- Needed: 400 a year. Rear skin of a mobile robot, carrying its controls and dock contacts.
- Datum: middle line and floor, as (x, z). Outer face y = 270, top z = 363, between side walls whose inner faces are at x = ±178.8.
- Chassis top is at z = 110. Below it only x = ±60 is free, down to z = 70.
- Flush vent cover 191 x 85, corners R2, at (0, 305).
- Power socket body 57 x 37 at (0, 200).
- Emergency stop in a well of 58 inside diameter at (80, 185).
- Power button, 22.3 hole, at (−111, 192); charging jack, M8, at (−75, 192).
- Two live contacts, 86 x 16 with round ends, at z = 114.75 and 137.25.
- Two M18 distance sensors at (±15, 88.5).
- Dock push: 100 N on the contacts. Daily disinfectant.

Nearly every feature here is an opening, which suits laser cutting. The sheet is 1.2 mm DC01 with a single bend, welded into the shell before powder coating.

The top edge folds forward 11 mm to stiffen it above the large vent opening. The panel fills the width between the side walls down to z = 110. Below that a 120 mm tab continues to z = 70 for the sensors and the lower contact.

The vent opening leaves 0.6 mm all round the cover, enough for paint and an even seam. The contact slots are 89 x 19 mm, so the live brass stands 1.5 mm from the steel everywhere. That leaves a web of only 3.5 mm between the slots, so the contacts' backing should be fixed to the sheet beside the slots and not to this web.

The sensor holes are 18.3 mm, with about 9 mm of sheet below them. The stop's opening matches the inside of its well, which is welded on behind.

The part in build123d (millimetres):

```python
"""Rear panel."""

from build123d import *

SKIN_T = 1.2
FRAME_T = 3
HALF_W, HALF_L = 180, 270
INNER_X = HALF_W - SKIN_T
SKIRT_Z = 110
SEAM_Z = 363
VENT_W, VENT_H, VENT_Z = 191, 85, 305
STOP_AT = (80, 185)
WELL_D = 58
SOCKET_AT = (0, 200)
SOCKET_W = 63
SOCKET_H = 43
SOCKET_RIM = 3
JACK_AT, BUTTON_AT, BUTTON_HOLE = (-75, 192), (-111, 192), 22.3
STRIP_L = 86
STRIP_W = 16
STRIP_Z = 126
STRIP_PITCH = 22.5
STRIP_ROWS = (-STRIP_PITCH / 2, STRIP_PITCH / 2)
SONARS = [(x, 88.5) for x in (-15, 15)]
TAB_X, TAB_Z = 60, 70
SIDES = (1, -1)  # the robot's left is +x
REAR_FACE = Plane.XZ.offset(-HALF_L)


def folded(t, *corners):
    """The section of a folded sheet. The metal lies left of the line through corners; each bend's inside radius is t."""
    line = [Vector(*c) for c in corners]
    left = [Vector(0, 0, 1).cross(b - a).normalized() for a, b in zip(line, line[1:])]
    back = [p + (m + n) * (t / (1 + m.dot(n))) for p, m, n in zip(line, left[:1] + left, left + left[-1:])]
    with BuildSketch() as section:
        Polygon(*line, *reversed(back), align=None)
        for k in range(1, len(line) - 1):
            outer, inner = (line[k], back[k]) if left[k - 1].cross(left[k]).Z > 0 else (back[k], line[k])
            fillet(section.vertices().sort_by_distance(outer)[0], 2 * t)
            fillet(section.vertices().sort_by_distance(inner)[0], t)
    return section.sketch


def holes(plane, places, d, reach=FRAME_T + 1):
    """Round holes at places on plane, reaching to both sides of it."""
    with Locations(*[plane.location * Pos(*p) for p in places]):
        Hole(d / 2, reach)


def block(xs, ys, zs, mode=Mode.ADD):
    """A block between two x, two y and two z."""
    with Locations(tuple(sum(pair) / 2 for pair in (xs, ys, zs))):
        Box(*(abs(b - a) for a, b in (xs, ys, zs)), mode=mode)


def trim(xs, ys, zs):
    block(xs, ys, zs, Mode.SUBTRACT)


with BuildPart() as panel:
    extrude(Plane.YZ * folded(SKIN_T, (HALF_L, TAB_Z), (HALF_L, SEAM_Z), (HALF_L - 11, SEAM_Z)), INNER_X, both=True)
    for s in SIDES:
        trim((s * TAB_X, s * HALF_W), (0, HALF_L), (0, SKIRT_Z))
    with BuildSketch(REAR_FACE):
        with Locations((0, VENT_Z)):
            RectangleRounded(VENT_W + 1.2, VENT_H + 1.2, 2.6)
        with Locations(SOCKET_AT):
            Rectangle(SOCKET_W - 2 * SOCKET_RIM + 0.3, SOCKET_H - 2 * SOCKET_RIM + 0.3)
        with Locations(*[(0, STRIP_Z + z) for z in STRIP_ROWS]):
            SlotOverall(STRIP_L + 3, STRIP_W + 3)
    extrude(amount=SKIN_T, mode=Mode.SUBTRACT)
    holes(REAR_FACE, [STOP_AT], WELL_D)
    holes(REAR_FACE, [BUTTON_AT], BUTTON_HOLE)
    holes(REAR_FACE, [JACK_AT], 8.2)
    holes(REAR_FACE, SONARS, 18.3)

result = panel.part
```
